- Leads air from a drone's fuel-cell stack to two fans, and draws air through a power converter above.
- Datum: centre of the stack's outlet face; x along it, y outward, z up.
- Stack: face 236 × 148 mm, open over 214 × 126 mm.
- Fans: 92 mm square, at x = ±50, inlet faces at y = 16.5. M4 screws on an 82.5 mm square reach 5.5 mm past those faces.
- Bulkheads at x = ±118: 3.4 mm holes at y = 8.5, z = ±22, and a 15 mm hole at z = 0.
- Converter: ends at y = 0, centred on x = 72; fin passages 55 mm wide, from z = 106 to 120. The deck below it has a 64 mm wide notch.
- A purge hose's 5 mm spigot enters at one end.
- Air: 50 L/s at 3 mbar, up to 70 °C and damp; 5 L/s from the converter.
- 100 a year.

There are only 16.5 mm between stack and fans, and everything joins there: two fans, four bulkhead screws, a hose and a side channel. As sheet metal that would be many pieces with leaking seams. Printed in PA12 it is one, and nylon stands the warm, damp air.

The body is an open box with 1.2 mm walls. It narrows from 132 mm high at the stack, which covers the cells' opening, to 96 mm at the fans. Bosses behind the fans take M4 inserts, and smaller ones in the ends take tapping screws through the bulkheads.

A chimney, 61 × 13 mm outside, rises through the deck's notch to the converter's fins. Its inner section of 58.6 × 10.6 mm carries 5 L/s at about 8 m/s.

Both ends have a 5.2 mm bore, so that one shape serves either side of the aircraft. One bore takes the purge hose, and the other draws a little air from the next bay.

The part in build123d (millimetres):

```python
"""Fan duct. From the stack's face at Y = 0 to the fans. Its chimney draws 5 L/s through the converter's fins, which also airs the bay under the roof."""

from build123d import *

ARM_Z = 662
WALL = 1.5
FLANK_Y = 232
FAN_X, FAN_Z, FAN, FAN_DEEP, FAN_HOLES = 50, 552, 92, 38, 82.5
CLAMP_H = 45
DECK_Z = ARM_Z - CLAMP_H / 2
BULKHEAD_X = 118
STACK, STACK_Y = (2 * BULKHEAD_X, 66, 148), 143
DUCT_WALL, DUCT_SCREW_Y, DUCT_SCREW_RISE, CHIMNEY = 1.2, 184.5, 22, (61, 13)
BAY = (72, 142)
CONVERTER = (68, 62, 34)
CONVERTER_FINS = (20, 2, 14)
TOP = (Align.CENTER, Align.CENTER, Align.MAX)


def corners(wide, deep):
    return [(x * wide / 2, y * deep / 2) for x in (-1, 1) for y in (-1, 1)]


def both_sides(half):
    """A closed outline from its half at +Y."""
    return [*half, *((x, -y) for x, y in reversed(half))]


def rounded(points, radius):
    """A polygon with one radius at all corners, or a list with one for each."""
    radii = radius if isinstance(radius, list) else [radius] * len(points)
    if sum(a[0] * b[1] - b[0] * a[1] for a, b in zip(points, points[1:] + points[:1])) < 0:
        points, radii = points[::-1], radii[::-1]
    with BuildSketch() as outline:
        Polygon(*points, align=None)
        for point, r in zip(points, radii):
            if r:
                fillet(outline.vertices().sort_by_distance((*point, 0))[0], r)
    return outline.sketch


ACROSS = Rot(-90, 0, 0)  # turns Z outward, along +Y
DUCT_HOLES = [(DUCT_SCREW_Y, FAN_Z + s * DUCT_SCREW_RISE) for s in (1, -1)]
DUCT_Y = (STACK_Y + STACK[1] / 2, FLANK_Y - WALL - FAN_DEEP)


def duct_ends(points):
    return [Pos(s * BULKHEAD_X, y - DUCT_Y[0], z - FAN_Z) * Rot(0, 90 * s, 0) for s in (1, -1) for y, z in points]


deep, top = DUCT_Y[1] - DUCT_Y[0], DECK_Z + CONVERTER[2] - FAN_Z
fans = [Pos(x, deep) * ACROSS for x in (-FAN_X, FAN_X)]
with BuildPart() as duct:
    for inward, mode in ((0, Mode.ADD), (DUCT_WALL, Mode.SUBTRACT)):
        side = [(0, STACK[2] / 2 - 8 - 1.5 * inward), (deep - inward, FAN / 2 + 2 - 0.4 * inward)]
        extrude(Plane.YZ * rounded(both_sides(side), 0), BULKHEAD_X - inward, both=True, mode=mode)
        with Locations((BAY[0], 0.5 + CHIMNEY[1] / 2, top - inward)):
            Box(CHIMNEY[0] - 2 * inward, CHIMNEY[1] - 2 * inward, top - FAN / 2 - 2, align=TOP, mode=mode)
    with Locations((BAY[0], 0, top - DUCT_WALL)):
        Box(CHIMNEY[0] - 2 * DUCT_WALL, CHIMNEY[1], CONVERTER_FINS[2], align=TOP, mode=Mode.SUBTRACT)
    with Locations(*(fan * Pos(*hole) for fan in fans for hole in corners(FAN_HOLES, FAN_HOLES))):
        Cylinder(4.5, 8, align=TOP)
        Cylinder(2.5, 8, align=TOP, mode=Mode.SUBTRACT)
    with Locations(*fans):
        Cylinder(FAN / 2 - 1.5, 4, mode=Mode.SUBTRACT)
    with Locations(*duct_ends(DUCT_HOLES)):
        Cylinder(3.8, 9, align=TOP)
        Cylinder(1.15, 9, align=TOP, mode=Mode.SUBTRACT)
    with Locations(*duct_ends([(DUCT_SCREW_Y, FAN_Z)])):  # the purge blows in at the aft end; the other draws air from the nose
        Cylinder(4.5, 4, align=TOP)
        Cylinder(2.6, 4, align=TOP, mode=Mode.SUBTRACT)

result = duct.part
```
